- Carries a stack of three circuit boards inside a small robot, so that the stack goes in and out as one unit. 400 a year.
- Datum: centre of the stack, on the body's floor.
- Boards: 66 x 38, with M2.5 screw positions at 59 x 31. The lowest board's underside must lie 6 above the floor, which brings its battery socket to an opening in the rear wall.
- Four round bosses, 8 across and 3.4 high, stand on the floor at x = ±23, y = -8.5 and 9.5.
- Two 2 mm tapping screws come up through 2.6 holes in the floor at x = ±37, y = 0.
- The floor has a vent in the middle, 28 x 34, which should stay useful.
- Load: plugs pushed in and pulled out by hand.

The floor bosses are in the way, so I use them to locate the tray. One front boss sits in an 8.4 mm round hole. The other sits in a slot 8.4 mm wide and 9.4 mm long, which stops rotation but forgives a small error in pitch. The rear holes are 9.4 mm and only pass their bosses; four tight holes would fight each other.

The tray is a 1.6 mm PLA frame, printed flat with its posts up. A 32 x 28 mm opening in the middle keeps most of the vent clear. Four posts 6 mm high set the board height and clear the boss tops by 2.6 mm. They are 7.5 mm across, which leaves 2 mm of wall round each M2.5 insert.

The floor screws lie outside the boards' edge, so two ears carry 5.2 mm posts with 1.6 mm pilot holes. The screws only clamp.

The model, in CadQuery:

```python
"""Board tray. A frame that drops over the floor's bosses and carries the stack. A hole and a slot on the front bosses locate it"""

import cadquery as cq

PILOT_2 = 1.6
INSERT_25 = 3.5
INSERT_3 = 4
INSERT_WALL = 2
CRADLE_SCREWS = [(x, y) for x in (-23, 23) for y in (14, 32)]
BOARD_L = 66
BOARD_W = 38
BOARD_Y = 22.5
BOARD_HOLES = (59, 31)
TRAY_T = 1.6
TRAY_POST = 6
TRAY_SCREW_X = 37
FLOOR_BOSS, BOSS_FIT, BOSS_ROOM = INSERT_3 + 2 * INSERT_WALL, 0.4, 1.4  # the play on the diameter of a boss that locates the tray, and of one that only passes it

front_right, rear_right, front_left, rear_left = [(x, y - BOARD_Y) for x, y in CRADLE_SCREWS]
screw_posts = [(-TRAY_SCREW_X, 0), (TRAY_SCREW_X, 0)]

plate = cq.Workplane("XY").rect(BOARD_L, BOARD_W).extrude(TRAY_T).edges("|Z").fillet(3.5)
ears = cq.Workplane("XY").slot2D(2 * TRAY_SCREW_X + 7, 7).extrude(TRAY_T)
window = cq.Workplane("XY").rect(32, BOARD_W - 10).extrude(TRAY_T).edges("|Z").fillet(4)

tray = (
    plate.union(ears)
    .cut(window)
    .cut(cq.Workplane("XY").pushPoints([front_right]).circle((FLOOR_BOSS + BOSS_FIT) / 2).extrude(TRAY_T))
    .cut(cq.Workplane("XY").pushPoints([front_left]).slot2D(FLOOR_BOSS + BOSS_ROOM, FLOOR_BOSS + BOSS_FIT).extrude(TRAY_T))
    .cut(cq.Workplane("XY").pushPoints([rear_right, rear_left]).circle((FLOOR_BOSS + BOSS_ROOM) / 2).extrude(TRAY_T))
    .union(cq.Workplane("XY").rarray(*BOARD_HOLES, 2, 2).circle(INSERT_25 / 2 + INSERT_WALL).extrude(TRAY_POST))
    .cut(cq.Workplane("XY").rarray(*BOARD_HOLES, 2, 2).circle(INSERT_25 / 2).extrude(TRAY_POST))
    .union(cq.Workplane("XY").pushPoints(screw_posts).circle(2.6).extrude(TRAY_POST))
    .cut(cq.Workplane("XY").pushPoints(screw_posts).circle(PILOT_2 / 2).extrude(TRAY_POST))
)

result = tray
```
